A pallet conveyor sticks out through a safety fence, and its chains turn round just inside its end. Close that end, so that no hand gets in. There are 40 such ends a year.

Datum: the middle of the end face, halfway up the side rails. The rails' end faces are 40 mm wide, centred at x = ±380 mm, and reach from -50 to +50 mm in height. Each has an M8 thread at its centre. Pallets pass over at +53 mm. Under them a top guard, from +42 to +45 mm, closes the top round the chains. A guard floor closes the underside; its lower face is at -73 mm. Both are 3 mm plates screwed to the conveyor's cross ties, and their edges stand 1 mm behind the end face.

An M8 proximity sensor at x = 80, height -30, must look outward through the part to detect the next conveyor. It is set with two nuts. Apart from people leaning or bumping against it, nothing loads the part. People handle it when docking conveyors.

The opening is flat and the load light, so a flat plate is enough: 3 mm aluminium 5052-H32, cut by laser. The rails hold only its ends. If a person leaned on the middle with 500 N, the 720 mm between them would see 500 x 720 / 8 = 45,000 N mm even with both ends held fast. On a section of 123 x 3² / 6 = 184.5 mm³ that is 244 MPa, over the yield of about 190 MPa. It still needs no fold, because after 1 mm it meets the edges of the top guard and the floor. They carry it across a gap of only 112 mm, where the same push gives about 83 MPa in a strip as wide as the gap.

It measures 800 x 123 mm. The width covers both rails to their outer faces. The top edge is level with the rails at +50 mm, 3 mm below the pallets. The lower edge is at -73 mm, level with the guard floor's underside, so the corner between them is closed to fingers.

Three holes of 9 mm do the rest. Two take the rails' M8 screws at ±380 mm. The third, at 80 and -30 mm, takes the sensor, whose nuts clamp the plate from both sides and set its reach.

Hands come near these edges, so the outline is broken by 0.3 mm.

CAD program (CadQuery, mm):

```python
"""Chain guard end."""

import cadquery as cq

CLEAR = {3: 3.4, 4: 4.5, 5: 5.5, 6: 6.6, 8: 9, 10: 11, 12: 13.5, 16: 17.5, 20: 22, 24: 25}  # ISO 273 medium; M24 fine
CHAIN_TRACK = 800
RAIL_SIZE = (40, 100)
SENSOR_X = 80
DOCK_SENSOR = (SENSOR_X, -30, 120)
GUARD_T = 3
GUARD_SPACERS = {"top": 22, "floor": 50}
EDGE_BREAK = 0.3  # open cut edges of plates that are too large to tumble are dressed at the bench


def rail_ends(track):
    return [(s * (track - RAIL_SIZE[0]) / 2, 0) for s in (-1, 1)]


GUARD_FLOOR_Y = -20 - GUARD_SPACERS["floor"] - GUARD_T

top = RAIL_SIZE[1] / 2

result = (
    cq.Workplane("XY", origin=(0, GUARD_FLOOR_Y, 0))
    .box(CHAIN_TRACK, top - GUARD_FLOOR_Y, GUARD_T, centered=(True, False, False))
    .faces("|Z")
    .edges()
    .chamfer(EDGE_BREAK)
    .faces(">Z")
    .workplane(origin=(0, 0, 0))
    .pushPoints([*rail_ends(CHAIN_TRACK), DOCK_SENSOR[:2]])
    .hole(CLEAR[8])
)
```
